- Upright member along one side of a CNC router's base. It carries a guide rail through a flange on top.
- Heights are from the bench, lengths from the member's middle.
- End plates: inner faces at ±600 mm, 6 mm thick, each with a slot 6.2 x 30.2 mm, upright, centred at height 57.
- Flange above: 60 x 6 mm, underside at 94, with slots 30.2 x 6.2 mm at 0 and ±450. The rail lies on it, so nothing may stand above the flange.
- Rear foot pad: underside at 20, welded to the inner face at +492. The front end is carried by its end plate.
- Load: 400 N rolling along the rail. Member and flange together may sag 0.15 mm.
- Up to 600 N hangs from the rear end.
- Nothing lower than 15 mm above the bench.
- Dry workshop; 20 a year.

Sag decides the height. Between the front end and the rear foot the span is 1092 mm. A 50 mm web of 6 mm plate under the given flange would sag 0.27 mm with 400 N at the middle. I use the full height from the foot pad's underside to the flange, 74 mm, and get 0.10 mm. The 600 N behind the rear foot acts on a 108 mm overhang and stresses the web alone to about 12 MPa.

Flat S235 sheet, laser-cut, is enough, since every joint is a weld. A 30 mm tab at each end fills the end plate's slot and sets the height. Three tabs on top locate the flange. They are 5 mm high in a 6 mm flange, so each slot keeps a 1 mm recess for weld below the rail's seat. The web has no holes.

The part in OpenSCAD (millimetres):

```openscad
// Near web.

$fn = 96;

PLATE = 6;
TAB = 30;

BASE_Z = 20;
BASE_L = 1200;
X_RAIL_Z = 100;
WEB_TOP = X_RAIL_Z - PLATE;
WEB_TAB_Z = (BASE_Z + WEB_TOP) / 2;
WEB_TABS = [-450, 0, 450];

module profile() {
    translate([0, WEB_TAB_Z]) {
        square([BASE_L, WEB_TOP - BASE_Z], center = true);
        square([BASE_L + 2 * PLATE, TAB], center = true);
    }
    // Top tabs, rooted in the web and standing PLATE - 1 above it
    for (x = WEB_TABS)
        translate([x - TAB / 2, WEB_TOP - PLATE])
            square([TAB, 2 * PLATE - 1]);
}

linear_extrude(height = PLATE)
    profile();
```
